- Keeps two parts on a 35 mm shaft 106 apart; used at two places in a cart, and turns with the shaft.
- Place one: between a bearing's inner ring, 46 across, and a sprocket's hub, 60 across.
- Place two: between a sprocket's hub, 70 across, and a switch flag, 66 across.
- At both places it passes through a 44 opening in a fixed wall.
- It sets the line of a chain. Torque goes through keys, so it only takes light end thrust.
- It must slip over the shaft by hand.
- Cold store.
- 400 a year.

With only end thrust to carry, a piece of tube does the job: precision steel tube, 40 mm outside with a 2 mm wall, sawn to 106 mm, deburred and zinc-plated. Turning a ring from solid bar would waste most of the bar.

The 36 mm bore slips over the shaft with 0.5 mm all round. Outside, 2 mm is left to the wall's opening, so the spacer turns free of it even when it hangs down on the shaft. Its end, a ring from 36 to 40 mm, lies within the end face of every neighbour, of which the bearing's ring is the smallest at 46 mm.

The length decides where the sprocket sits, so the saw cut must be square and held to length.

The model, in build123d:

```python
"""Long spacer."""

from collections import namedtuple
from build123d import *

SIDE_X = 425  # inner face of the side plates
Flange = namedtuple("Flange", "length width bolts hole thick high middle bore seat ring start outer rim")  # the inner ring is so long, and starts so far from the back
UCFL207 = Flange(161, 90, 130, 16, 15, 34, 19, 35, 72, 42.9, 1.5, 20, 46.1)
Chain = namedtuple("Chain", "pitch roller inside inner pin plate waist outer tooth rows over_pins")
CHAIN_08B = Chain(12.7, 8.51, 7.75, 11.3, 4.45, 11.81, 9.4, 1.55, 7.2, (0,), 17)  # ISO 606
Run = namedtuple("Run", "chain first second links x turnbuckles")  # teeth of both sprockets; x of the chain's middle; the pins at which turnbuckles start
TRAVEL_RUN = Run(CHAIN_08B, 19, 19, 56, -271, ())
SPACER_D = 40
SPACER_WALL = 2
Hub = namedtuple("Hub", "bore d start end screw")  # along the shaft, from the chain's middle
AXLE_HUB = Hub(35, 60, -3.6, 24.4, 14)
AXLE_RING_X = UCFL207.start + UCFL207.ring - SIDE_X
LONG_SPACER = TRAVEL_RUN.x + AXLE_HUB.start - AXLE_RING_X
UP = (Align.CENTER, Align.CENTER, Align.MIN)
length = LONG_SPACER

with BuildPart() as tube:
    Cylinder(SPACER_D / 2, length, align=UP)
    Hole(SPACER_D / 2 - SPACER_WALL)

result = tube.part
```
